Cover for the band fixings on a pneumatic cylinder's end cap. It also keeps the cushion needle from being screwed out by mistake.

From the cap's inner edge (x outward, y across, height above the cap's flat top), in mm:
- Cap top 40 long, 83 wide; M5 threads at x 22, y ±17.5, 12 deep.
- Needle at x 7, y -17.5: head 7.9 across, level with the cap's top when fully out; set with a screwdriver from above.
- Band anchor: x 19 to 36.5, y ±9.5, 10 high; its screw at x 30.5, y 0 is to be reached from above.
- Tensioner: x 6 to 16, y ±11.5, 10 high. Its draw screw, head 7 across, is reached from the inner end at height 6.
- A steel band 18 wide enters at the inner end, level with the top.
- A load plate may pass 20.5 above the cap.

Dust, knocks, -20 to +80 °C; 2,000 a year.

Six openings and a hollow underside in one small cover suit moulding, and 2,000 a year can carry a simple tool. Glass-filled nylon (PA6-GF30) stands the knocks and the heat.

The block is 15 mm high, under the load plate's path, and narrows upward from 52 to 49 mm for draft. It is cored from below to a 3 mm roof, 2 mm above the anchor and tensioner. Square bosses carry the two countersunk M5 × 25 screws, which put 10 mm into the cap.

The needle's corner also stays solid. Its hole is 6.5 mm at the bottom and about 6.1 mm at the top: wide enough for a screwdriver, too small for the 7.9 mm head. Another such hole reaches the anchor's screw.

At the inner end, a 9 mm arch clears the draw screw's head, over a low gap 19.3 mm wide for the band. The roof also has a 14 × 18 mm window.

The part in build123d (millimetres):

```python
"""Top block. Covers anchor and tensioner, and keeps the needle from being screwed out."""

from collections import namedtuple
from build123d import *

SIDE = 83
CAP_L = 40
NOTCH_W = 19.3
NEEDLE_X, NEEDLE_Y = 7, -17.5
BLOCK_W, BLOCK_TOP_W, BLOCK_TOP_L, BLOCK_H, BLOCK_WALL = 52, 49, 38.5, 15, 3
BLOCK_CORE_W, BLOCK_BOSS = 44, 10.5
BLOCK_SCREW_X, BLOCK_SCREW_Y, BLOCK_HEAD = 22, 17.5, 11.2
WINDOW_X, WINDOW_L, WINDOW_W = 18, 14, 18
ACCESS_D, ARCH_W, ARCH_Z = 6.5, 9, 89
ANCHOR_SCREW_X = 30.5
Drilling = namedtuple("Drilling", "name d depth size length pitch seat seat_depth chamfer", defaults=[0] * 6)
BLOCK_TAP = Drilling("block screw threads", 4.2, 15, 5, 12, 0.8)
BOTH = (1, -1)
ON_EDGE = (Align.CENTER, Align.MIN)


def span(u0, u1, v0, v1, mode=Mode.ADD):
    """A rectangle by its limits, in the sketch that is being drawn."""
    with Locations(((u0 + u1) / 2, (v0 + v1) / 2)):
        Rectangle(abs(u1 - u0), abs(v1 - v0), mode=mode)


def block_blank():
    with BuildPart() as blank:
        for z, length, width in ((0, CAP_L, BLOCK_W), (BLOCK_H, BLOCK_TOP_L, BLOCK_TOP_W)):
            with BuildSketch(Plane.XY.offset(z)), Locations((CAP_L / 2, 0)):
                RectangleRounded(length, width, 0.6)
        loft()
    return blank.part


with BuildPart() as block:
    add(block_blank())
    with BuildSketch() as core:  # cored out round three bosses
        span(BLOCK_WALL, CAP_L - BLOCK_WALL, -BLOCK_CORE_W / 2, BLOCK_CORE_W / 2)
        span(0, NEEDLE_X + BLOCK_BOSS / 2, -BLOCK_W, NEEDLE_Y + BLOCK_BOSS / 2, Mode.SUBTRACT)
        with Locations(*[(BLOCK_SCREW_X, s * BLOCK_SCREW_Y) for s in BOTH]):
            Rectangle(BLOCK_BOSS, BLOCK_BOSS, mode=Mode.SUBTRACT)
        fillet(core.vertices(), 1.5)
    extrude(amount=BLOCK_H - BLOCK_WALL, taper=1, mode=Mode.SUBTRACT)
    fillet(block.edges(Select.LAST).group_by(Axis.Z)[-1], 0.8)
    with BuildSketch(Plane.XY.offset(BLOCK_H)), Locations((WINDOW_X, 0)):
        RectangleRounded(WINDOW_L, WINDOW_W, 0.6)
    extrude(amount=-BLOCK_WALL, taper=1, mode=Mode.SUBTRACT)
    with BuildSketch(Plane.YZ):  # arch for the draw screw, over the band's own gap
        with Locations((0, ARCH_Z - SIDE)):
            Circle(ARCH_W / 2)
        Trapezoid(ARCH_W + 0.2, ARCH_Z - SIDE, 89, align=ON_EDGE)
        Trapezoid(NOTCH_W, 1, 80, align=ON_EDGE)
    extrude(amount=2 * BLOCK_WALL, mode=Mode.SUBTRACT)
    with BuildSketch():
        with Locations((NEEDLE_X, NEEDLE_Y), (ANCHOR_SCREW_X, 0)):
            Circle(ACCESS_D / 2)
        with Locations(*[(BLOCK_SCREW_X, s * BLOCK_SCREW_Y) for s in BOTH]):
            Circle(5.8 / 2)
    extrude(amount=BLOCK_H, taper=0.7, mode=Mode.SUBTRACT)
    with Locations(*[(BLOCK_SCREW_X, s * BLOCK_SCREW_Y, BLOCK_H) for s in BOTH]):
        CounterSinkHole(BLOCK_TAP.size / 2, BLOCK_HEAD / 2, counter_sink_angle=90)  # ISO 10642 M5

result = block.part
```
